Fingers hold this piece when a pool robot is lifted: it closes the hollow carrying handle from below and surrounds the hand hole, which must pass a hand 110 mm wide. Take x from the robot's middle, y rearward and z from the ground. The top shell meets it along a seam that climbs from y 134, z 191 in front of the hand hole through y 152, z 205 to y 220, z 230; beyond x ±76 the seam starts upright, at y 146. The shell offers four 6.2 mm bosses: ends at z 224 for x ±30, y 196, and at z 214.5 for x ±77, y 172. They take 2.9 mm screws from below. The tail piece meets it at z 183.

The hand pulls up and rearward with 140 N. The handle floods, so air has to leave it under water. Outer faces run flush with the shell, in sun and chlorine. We need 30,000 a year.

The pull presses this piece up against the shell, so the seam and bosses take the 140 N and the screws mainly keep it from dropping. That allows four small screws.

It is moulded in ASA for the sun, with 3 mm walls. The mould's cavity forms the face that the fingers hold, so that face can be finished cleanly. Tubes surround the screw heads. The inner two open on the hand's side; the outer two end at z 188 in the hollow over the tail piece, so their screws are driven before the tail goes on. 2.5 mm of plastic lies under each head. Above it, a socket 1.2 mm deep centres the shell's boss.

A flange 112 mm long and 2.5 mm thick stiffens the front of the ring. Two notches, 6 mm wide, in the upper rim at x ±42 let the air out of the hollow handle. A hand 110 mm wide reaches to x ±55 and covers both, so the air leaves once it lets go. The notches end at the seam, near z 227, while the hollow goes on up to about z 235 in the shell: with the robot level, a pocket some 8 mm high stays until it stands handle up, as on a wall. That misses the need, and this piece cannot cure it, as it ends at the seam: the shell must get a 6 mm hole through the top of the handle, at x 0, y 202.

CAD program (build123d, mm):

```python
"""Grip. The underside of the handle: a ring round the hand hole."""

import functools
import math
from build123d import *

WALL = 3
THIN = 2.5
DRAFT = 0.6
FAR = 400
SIDES = (1, -1)
UP = (0, 0, 1)
DOWN = (0, 0, -1)
RIGHT = (1, 0, 0)
BACK = (0, 1, 0)
SMALL_CLEAR = 3.2
SMALL_BOSS = 6.5
SMALL_HEAD = 6.5
FRONT_R = 41.5
SKIN = [
    [(0, -192, 10), (0, -192, 42), (0, -187, 60), (0, -179, 76), (0, -170, 95), (0, -162, 112), (0, -154, 129), (0, -147, 144), (0, -140, 159), (0, -132, 176), (0, -108, 193), (0, -66, 198), (0, -10, 201), (0, 60, 202), (0, 121, 202), (0, 133, 199), (0, 144, 178)],
    [(50, -192, 10), (50, -192, 42), (50, -187, 60), (49, -179, 76), (48, -170, 95), (47, -162, 112), (46, -154, 129), (45, -147, 144), (44, -140, 159), (43, -132, 176), (40, -108, 193), (34, -66, 198), (25, -10, 201), (16, 60, 202), (8, 121, 202), (7, 133, 199), (6, 144, 178)],
    [(102, -191, 10), (102, -191, 42), (100, -186, 60), (97, -177, 76), (92, -168, 95), (88, -160, 112), (84, -152, 129), (81, -145, 144), (78, -138, 159), (75, -129, 175), (69, -106, 192), (58, -65, 197), (44, -8, 201), (29, 61, 202), (16, 121, 202), (14, 133, 199), (11, 144, 178)],
    [(123, -190, 10), (122, -189, 42), (120, -184, 60), (117, -175, 76), (113, -166, 95), (109, -158, 112), (105, -149, 129), (101, -142, 144), (97, -134, 159), (93, -125, 174), (85, -103, 190), (72, -63, 196), (55, -5, 201), (38, 62, 202), (23, 121, 202), (21, 133, 199), (16, 144, 178)],
    [(128, -168, 10), (127, -168, 42), (126, -163, 66), (122, -154, 78), (118, -144, 96), (115, -136, 113), (112, -129, 130), (108, -122, 145), (103, -114, 160), (98, -106, 176), (88, -91, 191), (76, -57, 196), (61, 0, 201), (45, 64, 202), (29, 121, 201), (27, 133, 198), (21, 144, 178)],
    [(129, -110, 10), (128, -110, 45), (127, -110, 82), (125, -107, 92), (121, -103, 106), (118, -99, 118), (115, -95, 131), (112, -91, 146), (107, -87, 161), (102, -82, 178), (89, -74, 194), (77, -48, 197), (64, 7, 201), (50, 67, 201), (34, 121, 201), (32, 133, 198), (25, 144, 178)],
    [(129, -66, 10), (128, -66, 45), (127, -66, 92), (126, -66, 102), (123, -66, 117), (121, -66, 126), (118, -66, 137), (114, -66, 150), (109, -64, 164), (104, -62, 180), (90, -57, 195), (78, -38, 198), (66, 14, 201), (54, 71, 201), (39, 121, 200), (37, 133, 197), (29, 144, 178)],
    [(129, -54, 10), (128, -54, 45), (127, -54, 94), (126, -54, 104), (124, -54, 120), (122, -54, 128), (119, -54, 138), (115, -54, 151), (110, -53, 165), (105, -51, 180), (90, -47, 196), (79, -29, 199), (67, 21, 201), (57, 75, 201), (44, 121, 200), (41, 134, 196), (33, 144, 178)],
    [(129, -44, 10), (128, -44, 45), (127, -44, 96), (126, -44, 106), (125, -44, 122), (119, -44, 128), (111, -44, 134), (110, -44, 150), (109, -43, 165), (105, -41, 181), (90, -35, 198), (79, -19, 200), (68, 28, 201), (59, 80, 200), (48, 122, 199), (45, 134, 195), (36, 145, 178)],
    [(129, -5, 10), (128, -5, 45), (127, -5, 103), (126, -5, 113), (125, -5, 127), (120, -5, 134), (109, -5, 142), (108, -5, 156), (107, -5, 170), (106, -5, 184), (91, -3, 202), (80, 6, 204), (69, 42, 202), (62, 87, 200), (53, 123, 198), (50, 135, 194), (40, 146, 178)],
    [(129, 45, 10), (128, 45, 45), (127, 45, 112), (126, 45, 122), (125, 45, 133), (120, 45, 141), (108, 45, 152), (107, 45, 165), (106, 45, 179), (105, 45, 193), (93, 46, 209), (80, 51, 212), (70, 71, 204), (64, 100, 199), (58, 126, 197), (55, 137, 193), (44, 147, 178)],
    [(129, 95, 10), (128, 95, 45), (127, 95, 120), (126, 95, 130), (125, 95, 139), (120, 95, 148), (107, 95, 162), (106, 95, 175), (105, 96, 188), (104, 97, 201), (95, 97, 217), (80, 98, 220), (71, 104, 208), (67, 117, 200), (63, 131, 196), (60, 141, 192), (48, 150, 178)],
    [(129, 136, 10), (128, 136, 45), (127, 136, 122), (126, 136, 134), (125, 136, 143), (120, 134, 153), (106, 133, 168), (105, 134, 183), (104, 136, 196), (104, 138, 209), (95, 138, 223), (80, 136, 226), (72, 135, 216), (69, 138, 206), (67, 143, 199), (63, 148, 191), (51, 154, 178)],
    [(128, 198, 10), (127, 198, 45), (126, 196, 100), (124, 180, 124), (122, 167, 139), (115, 160, 151), (104, 152, 169), (103, 153, 186), (102, 159, 202), (102, 165, 213), (92, 164, 227), (77, 159, 229), (69, 156, 219), (67, 156, 210), (65, 157, 201), (61, 158, 192), (51, 158, 178)],
    [(126, 218, 10), (125, 218, 45), (124, 216, 102), (121, 195, 129), (116, 180, 143), (107, 170, 155), (96, 160, 171), (91, 160, 190), (90, 175, 206), (91, 187, 219), (82, 184, 232), (68, 175, 233), (60, 170, 223), (58, 168, 214), (56, 167, 204), (53, 165, 193), (45, 162, 178)],
    [(100, 220, 10), (100, 220, 45), (99, 218, 102), (96, 200, 131), (93, 185, 146), (90, 175, 157), (81, 166, 173), (75, 167, 196), (70, 194, 211), (71, 206, 224), (64, 200, 237), (52, 187, 236), (47, 181, 226), (45, 179, 216), (43, 177, 206), (41, 173, 194), (36, 165, 178)],
    [(55, 221, 10), (55, 221, 45), (54, 219, 102), (52, 202, 131), (50, 187, 145), (47, 176, 156), (44, 168, 174), (43, 174, 200), (38, 206, 213), (38, 215, 226), (35, 209, 239), (29, 194, 238), (26, 187, 228), (25, 185, 218), (24, 183, 207), (23, 178, 195), (20, 167, 178)],
    [(0, 221, 10), (0, 221, 45), (0, 219, 102), (0, 202, 131), (0, 187, 145), (0, 176, 156), (0, 168, 174), (0, 174, 200), (0, 207, 213), (0, 216, 226), (0, 210, 239), (0, 195, 238), (0, 188, 228), (0, 186, 218), (0, 184, 207), (0, 179, 195), (0, 167, 178)],
]
RECESS = [
    [(0, 234, 96), (0, 206, 106), (0, 168, 121), (0, 158, 128), (0, 158, 136), (0, 158, 162), (0, 158, 170), (0, 134, 175), (0, 133, 183), (0, 134, 193), (0, 134, 204), (0, 135, 214)],
    [(28, 234, 96), (30, 206, 106), (34, 168, 121), (38, 158, 128), (42, 158, 136), (44, 158, 162), (44, 158, 170), (42, 134, 175), (40, 133, 183), (40, 134, 193), (40, 134, 204), (40, 135, 214)],
    [(44, 234, 96), (46, 206, 106), (52, 168, 121), (57, 158, 128), (61, 158, 136), (63, 158, 162), (63, 158, 170), (62, 134, 175), (61, 132, 183), (60, 133, 193), (60, 134, 204), (60, 135, 214)],
    [(52, 240, 96), (55, 213, 106), (62, 176, 121), (67, 166, 128), (71, 165, 136), (73, 163, 162), (73, 161, 170), (71, 141, 175), (70, 139, 183), (69, 140, 194), (69, 140, 205), (68, 141, 215)],
    [(54, 256, 96), (59, 246, 106), (68, 225, 121), (73, 215, 128), (77, 210, 136), (78, 200, 162), (77, 192, 172), (75, 180, 181), (71, 166, 191), (68, 160, 200), (68, 159, 210), (67, 158, 219)],
    [(46, 272, 96), (52, 272, 106), (64, 270, 121), (72, 268, 135), (78, 266, 150), (80, 262, 170), (80, 252, 186), (76, 225, 197), (60, 186, 203), (55, 175, 207), (54, 174, 215), (53, 173, 223)],
    [(26, 280, 96), (28, 280, 106), (34, 280, 121), (38, 280, 140), (42, 280, 160), (44, 276, 182), (44, 262, 200), (42, 228, 208), (33, 195, 210), (30, 187, 212), (30, 186, 219), (30, 185, 226)],
    [(0, 281, 96), (0, 281, 106), (0, 281, 121), (0, 281, 140), (0, 281, 160), (0, 277, 182), (0, 263, 201), (0, 229, 209), (0, 196, 211), (0, 188, 213), (0, 187, 220), (0, 186, 227)],
]
HEM = [(-172, FRONT_R + 0.5), (-170, 62), (-152, 70), (45, 110.5), (78, 110.5), (145, 131)]  # the shell's lower edge, as (y, z); only its last point is used here
NECK, REAR_SEAM = 183, 146
GRIP_SEAM = [(134, 191), (152, 205), (186, 219.5), (220, 230)]
GRIP_SCREWS = [(30, 196, 221.5, 9), (77, 172, 212, 9.5)]  # x, y, seat of the head, and depth of the pilot hole in the shell's boss, which is not used here
PILOT_H, PILOT_PLAY = 1.2, 0.3  # each boss of the shell stands in a socket of the piece that is screwed to it
VENT_W, VENT_H = 6, 5  # notches in the handle's rear seam
GRIP_VENT = (42, 207, 221)  # x, y and floor


def lean(length, angle=DRAFT):
    return length * math.tan(math.radians(angle))


def facing(at, way):
    return Plane(origin=at, x_dir=BACK if abs(way[0]) == 1 else RIGHT, z_dir=way)


def peg(at, d, length, way=UP, draft=DRAFT):
    """A round boss or core pin, d across at its start, that narrows along way."""
    if not draft:
        return Solid.make_cylinder(d / 2, length, facing(at, way))
    return Solid.make_cone(d / 2, d / 2 - lean(length, draft), length, facing(at, way))


def pad(at, w, h, length, way=UP, r=0, draft=DRAFT):
    """A rectangular boss, rib or pocket, w by h at its start, that narrows along way."""
    with BuildPart() as block:
        with BuildSketch(facing(at, way)):
            RectangleRounded(w, h, r) if r else Rectangle(w, h)
        extrude(amount=length, taper=draft)
    return block.part


def across(points, x0=-FAR, x1=FAR):
    """A side outline (y, z), drawn out from x0 to x1."""
    return Solid.extrude(Face(Wire.make_polygon([(x0, y, z) for y, z in points])), (x1 - x0, 0, 0))


def both(points):
    """Places given for the right side, on both sides."""
    return [(s * x, *rest) for x, *rest in points for s in SIDES]


def blend(points, steps=3):
    """Points and slopes along the cubic B-spline of a row of control points."""
    out = []
    for s in range((len(points) - 3) * steps + 1):
        i = min(s // steps, len(points) - 4)
        f = s / steps - i
        share = ((1 - f) ** 3 / 6, f**3 / 2 - f * f + 2 / 3, (-(f**3) + f * f + f) / 2 + 1 / 6, f**3 / 6)
        slope = (-((1 - f) ** 2) / 2, 1.5 * f * f - 2 * f, -1.5 * f * f + f + 0.5, f * f / 2)
        out.append([[sum(w * p[c] for w, p in zip(weights, points[i:])) for c in range(3)] for weights in (share, slope)])
    return out


def sculpt(stations, depth, ends):
    """The smooth body that lies depth inside a table of stations; ends moves its first and last ring in z."""
    def beyond(a, b):
        return [2 * u - v for u, v in zip(a, b)]

    left = [[(-x, y, z) for x, y, z in stations[k]] for k in (1, -2)]
    lines = [blend([beyond(s[0], s[1]), *s, beyond(s[-1], s[-2])]) for s in (left[0], *stations, left[1])]
    rings = []
    for k, ring in enumerate(zip(*lines)):
        end = {0: ends[0], len(lines[0]) - 1: ends[1]}.get(k)
        points = []
        for (point, round_way), (up_way, _) in zip(blend([p for p, _ in ring]), blend([s for _, s in ring])):
            moved = Vector(point) - Vector(round_way).cross(Vector(up_way)).normalized() * depth
            points.append(moved if end is None else Vector(moved.X, moved.Y, point[2] + end))
        half = Edge.make_spline(points, [Vector(points[1].X, 0, 0), Vector(-points[-2].X, 0, 0)], parameters=list(range(len(points))), scale=False)
        rings.append(Wire([half, half.mirror(Plane.YZ)]))
    return Solid.make_loft(rings)


@functools.cache
def skin(depth=0.0):
    return sculpt(SKIN, depth, (-depth / 2, -depth))


@functools.cache
def recess(depth=0.0):
    return sculpt(RECESS, -depth, (-depth, depth))


def rear_zone(z0, z1, draft=0.0):
    """All that lies behind the shell's rear seam between two heights, and the front of the hand hole."""
    rise = lean(190, draft)
    with BuildPart() as zone:
        add(across([(HEM[-1][0] + 0.2, 0), (HEM[-1][0] + 0.2, HEM[-1][1]), (REAR_SEAM + 0.2, GRIP_SEAM[0][1] + 10.2), *GRIP_SEAM[1:], (FAR, GRIP_SEAM[-1][1]), (FAR, 0)]))
        add(across([(120, 0), (120, GRIP_SEAM[0][1]), GRIP_SEAM[0], (REAR_SEAM, GRIP_SEAM[0][1] + 10), (REAR_SEAM + 20, 0)], -75.8, 75.8))
        add(across([(110, z0), (300, z0 + rise), (300, z1 - rise), (110, z1)]), mode=Mode.INTERSECT)
    return zone.part


@functools.cache
def rear_room(depth=WALL):
    """The hollow of the tail and of the handle's underside."""
    return (skin(depth) & pad((0, 175, 30), 300, 150, 197.5, draft=0)) - recess(depth)


def boss_socket(at, d):
    """The room for the end of a boss d across; it widens toward its mouth."""
    return peg(at, d + PILOT_PLAY, PILOT_H, draft=-15)


def grip_boss(x, y, seat):
    """The tube round the head of a screw in the handle."""
    with BuildPart() as boss:
        for z, wall in ((seat - 24, 2.3), (seat + THIN + PILOT_H, 1.8)):
            with BuildSketch(Plane.XY.offset(z)):
                with Locations((x, y)):
                    RectangleRounded(SMALL_HEAD + 2 * wall, SMALL_HEAD + 2 * wall, SMALL_HEAD / 2 + wall - 1)
        loft(ruled=True)
    return boss.part


def grip_vents():
    """Two notches in the rim of the handle's underside, one to each side of the middle."""
    return [pad(at, VENT_W, 10, 2 * VENT_H, draft=-3) for at in both([GRIP_VENT])]


bosses = [grip_boss(x, y, z) for x, y, z, _ in both(GRIP_SCREWS)]
with BuildPart() as grip:
    add(skin() & rear_zone(NECK, FAR).fuse(*bosses))
    add(recess(), mode=Mode.SUBTRACT)
    add(rear_room().cut(*bosses), mode=Mode.SUBTRACT)
    add(pad((0, GRIP_SEAM[0][0] - 6.3, NECK), 112, 8.4, THIN, r=1))  # flange that stiffens the front of the ring
    add([peg((x, y, z), SMALL_HEAD, 30, DOWN, -DRAFT) + peg((x, y, z), SMALL_CLEAR, THIN + 1, draft=0) for x, y, z, _ in both(GRIP_SCREWS)], mode=Mode.SUBTRACT)
    add([boss_socket((x, y, z + THIN), SMALL_BOSS - 0.3) for x, y, z, _ in both(GRIP_SCREWS)], mode=Mode.SUBTRACT)
    add(grip_vents(), mode=Mode.SUBTRACT)

result = grip.part
```
